A drone's landing leg swings up 70° after take-off, and this part joins its tube to the hinge; 6,000 are needed a year. From the hinge axis, down the leg: a 5 mm bolt runs in flanged bushes (7 mm outside, flange 1 mm) between cheeks 59 mm apart; the 25 mm leg tube lies 11 mm toward the aircraft's middle, begins 81 mm down, has a notch 3.1 mm wide and 6 mm deep across its end, parallel to the hinge, and must be removable but never turn; a 3 mm link with a 0.5 mm shim works on a 5 mm pin 70 mm down, on the tube's axis, its near face 16 mm from mid-plane. At the skid, 487 mm down, with the leg leaning 20° outward, a hard landing pushes 152 N up and 76 N along the hinge, and the link then carries about 560 N.

The worst load is the drag along the hinge: 76 N x 487 mm = 37 N m. I spread the bushes as wide as the cheeks allow, on a hub 56.4 mm long, so the drag puts about 700 N on each. The arm widens with the moment, from 26 mm at the tube to about 43 mm at the hinge. Pockets from both sides leave a 3 mm web between flanges. I estimate 100 MPa in the arm against a proof stress of 160, to be tested.

Such a shape suits die casting in A380, drawn along the hinge; the tube's seat and the pin holes are then machined. The casting as programmed is solid where the tube goes, about 30 mm thick beside 3 mm walls, and would be porous there: before the tool is made, a slide along the leg must be added that cores the seat to about 24 mm and leaves 0.5 mm a side to machine. The tube enters 26 mm and is clamped by one M3 screw across a 1.5 mm slit, so it comes out with a hex key and a small spanner. A 3 mm cross pin lies in the tube's notch and keeps the leg from turning.

CAD program (build123d, mm):

```python
"""Leg holder."""

import math
from functools import cache
from build123d import *

M3_CLEAR = 3.4
LEAD_IN = 0.5
PIN_D = 5
BUSH_D = 7
BUSH_RIM = 1
SLIT = 1.5
EAR_HALF = 5.5
LEG_OFFSET = -11
GEAR_IN = 29.5
LINK_PIN = 70
LINK_Y = 16
SHIM = 0.5
LEG_D = 25
LEG_SEAT = -81
HOLDER_END = -107
HOLDER_CLAMP = (-32.5, -101)
LEG_KEY_W, LEG_KEY_H = 3, 6  # diameter of the cross pin, and depth of the notch in the tube's end that it lies in
ACROSS = Plane.XZ  # sketch in x and z, normal -y
ALONG = Plane.YZ  # sketch in y and z, normal +x


def both_sides(half, axis=0):
    """The corners of one half, then their mirror images in that coordinate."""
    return [*half, *[tuple(-v if k == axis else v for k, v in enumerate(p)) for p in half[::-1]]]


def outline(corners, inset=0):
    """A sketch through corners (x, y) or (x, y, radius), drawn smaller all round by inset."""
    if sum(a[0] * b[1] - a[1] * b[0] for a, b in zip(corners, [*corners[1:], corners[0]])) < 0:
        corners = corners[::-1]
    bends = []
    for k, corner in enumerate(corners):
        before, here, after = (Vector(*p[:2]) for p in (corners[k - 1], corner, corners[(k + 1) % len(corners)]))
        back, on = (before - here).normalized(), (after - here).normalized()
        half, middle, convex = math.radians(back.get_angle(on)) / 2, (back + on).normalized(), math.copysign(1, on.cross(back).Z)
        here += middle * (convex * inset / math.sin(half))
        r = max(corner[2] - convex * inset, 0.5) if len(corner) > 2 and corner[2] else 0
        bends.append((here + back * (r / math.tan(half)), here + middle * (r / math.sin(half) - r), here + on * (r / math.tan(half))))
    edges = []
    for (start, middle, end), following in zip(bends, [*bends[1:], bends[0]]):
        if (end - start).length > 1e-6:
            edges.append(Edge.make_three_point_arc(start, middle, end))
        if (following[0] - end).length > 1e-6:
            edges.append(Edge.make_line(end, following[0]))
    return Face(Wire(edges))


def rect(x0, x1, y0, y1, r=0):
    return outline([(x0, y0, r), (x1, y0, r), (x1, y1, r), (x0, y1, r)])


def disc(d, at=(0, 0)):
    return Face(Wire.make_circle(d / 2, Plane(origin=(*at, 0))))


def prism(sketch, start, end, draft=0, on=Plane.XY):
    """The sketch drawn out along the plane's normal; with draft it narrows from start to end."""
    way = Vector(0, 0, abs(end - start))
    solid = Solid.extrude_taper(sketch, way, draft) if draft else Solid.extrude(sketch, way)
    return (Plane(on) if isinstance(on, Location) else on).offset(start).location * (solid.mirror(Plane.XY) if end < start else solid)


def pad(sketches, start, end, draft=0, on=Plane.XY, both=False, mode=Mode.ADD):
    """Extrude feature; both repeats it on the other side of the plane."""
    sketches = sketches if isinstance(sketches, list) else [sketches]
    add([prism(sketch, side * start, side * end, draft, on) for sketch in sketches for side in ((1, -1) if both else (1,))], mode=mode)


def pocket(sketches, start, end, draft=0, on=Plane.XY, both=False):
    pad(sketches, start, end, draft, on, both, Mode.SUBTRACT)


def lathed(profile, on=Plane.XY):
    """The solid that corners (radius, height) sweep about the plane's normal."""
    return (on if isinstance(on, Location) else on.location) * Solid.revolve(Plane.XZ.location * outline(profile), 360, Axis.Z)


def spin(profile, on=Plane.XY, mode=Mode.ADD):
    """Revolve feature."""
    add(lathed(profile, on), mode=mode)


def seat_room(d, mouth, floor, on=Plane.XY):
    """What a bore takes away, with the lead-in chamfer at its mouth."""
    return lathed([(0, mouth), (d / 2 + LEAD_IN, mouth), (d / 2, mouth + math.copysign(LEAD_IN, floor - mouth)), (d / 2, floor), (0, floor)], on)


def seat(d, mouth, floor, on=Plane.XY):
    add(seat_room(d, mouth, floor, on), mode=Mode.SUBTRACT)


LEG_AXIS = Plane(origin=(LEG_OFFSET, 0, 0))
PIN_BOSS, LEG_HUB_HALF, PIN_ON_LEG = LINK_Y - SHIM, GEAR_IN - BUSH_RIM - 0.3, (LEG_OFFSET, -LINK_PIN)
HOLDER_WIDE = 22
HOLDER_HALF = 13
HOLDER_ARM = [(6.6, 1), (-6.2, 1), (-20, -45, 20), (-25.5, -64, 8), (-25.5, LEG_SEAT + 0.3), (3.5, LEG_SEAT + 0.3), (3.5, -62, 4), (-5, -52, 8), (-5.5, -36, 25)]
HOLDER_FLARE = both_sides([(HOLDER_WIDE - 0.5, 2), (HOLDER_WIDE - 0.5, -6, 12), (HOLDER_HALF, -50, 40), (HOLDER_HALF, -70, 10), (10, LEG_SEAT)])
HOLDER_POCKETS = [[(0.2, -9.5, 1.8), (-6.4, -9.5, 1.8), (-13.6, -33, 1.8), (-7.6, -33, 1.8)],
                  [(-8.6, -36.5, 1.8), (-14.6, -36.5, 1.8), (-22, -61.5, 1.8), (-2, -61.5, 1.8), (-8, -53.5, 6)],
                  *[[(LEG_OFFSET + side * x, z, 1.4) for x, z in ((6, -64.5), (11.8, -64.5), (11.8, -76.5), (6, -76.5))] for side in (1, -1)]]
HOLDER_WEB, HOLDER_SLIT_END = 3, LEG_SEAT - 7
KEY_PIN_AT = (LEG_OFFSET, LEG_SEAT - LEG_KEY_H / 2)


@cache
def holder_casting():
    """z runs up the leg, from the hinge."""
    r = LEG_D / 2
    with BuildPart() as holder:
        pad(outline(HOLDER_ARM), 0, HOLDER_WIDE, 1.1, ACROSS, both=True)
        pad(outline(HOLDER_FLARE), -40, 20, on=ALONG, mode=Mode.INTERSECT)
        pocket([outline(corners) for corners in HOLDER_POCKETS[:2]], HOLDER_WIDE, HOLDER_WEB / 2, 2.5, ACROSS, both=True)
        pocket([outline(corners) for corners in HOLDER_POCKETS[2:]], HOLDER_HALF + 0.5, HOLDER_WEB / 2, 3, ACROSS, both=True)
        pad(disc(14.6), 0, LEG_HUB_HALF, 1, ACROSS, both=True)
        pad(disc(11, PIN_ON_LEG), 0, PIN_BOSS, 1.3, ACROSS, both=True)
        spin([(0, LEG_SEAT + 3.5), (r + 3, LEG_SEAT + 2.5, 2), (r + 3, LEG_SEAT - 6), (r + 2.4, LEG_SEAT - 7), (r + 2.4, HOLDER_END + 10), (r + 4, HOLDER_END + 8), (r + 4, HOLDER_END), (0, HOLDER_END)], LEG_AXIS)
        pad(rect(HOLDER_CLAMP[0] - 4.6, LEG_OFFSET - r - 1, HOLDER_END + 0.5, HOLDER_END + 11.5, 2), 0, EAR_HALF, 2, ACROSS, both=True)
    return holder.part


with BuildPart() as holder:
    add(holder_casting())
    seat(LEG_D, HOLDER_END, LEG_SEAT, LEG_AXIS)
    pocket(rect(-30, 0, -SLIT / 2, SLIT / 2), HOLDER_END, HOLDER_SLIT_END, on=LEG_AXIS)
    pocket([disc(BUSH_D), disc(PIN_D, PIN_ON_LEG), disc(LEG_KEY_W, KEY_PIN_AT), disc(M3_CLEAR, HOLDER_CLAMP)], -LEG_HUB_HALF, LEG_HUB_HALF, on=ACROSS)

result = holder.part
```
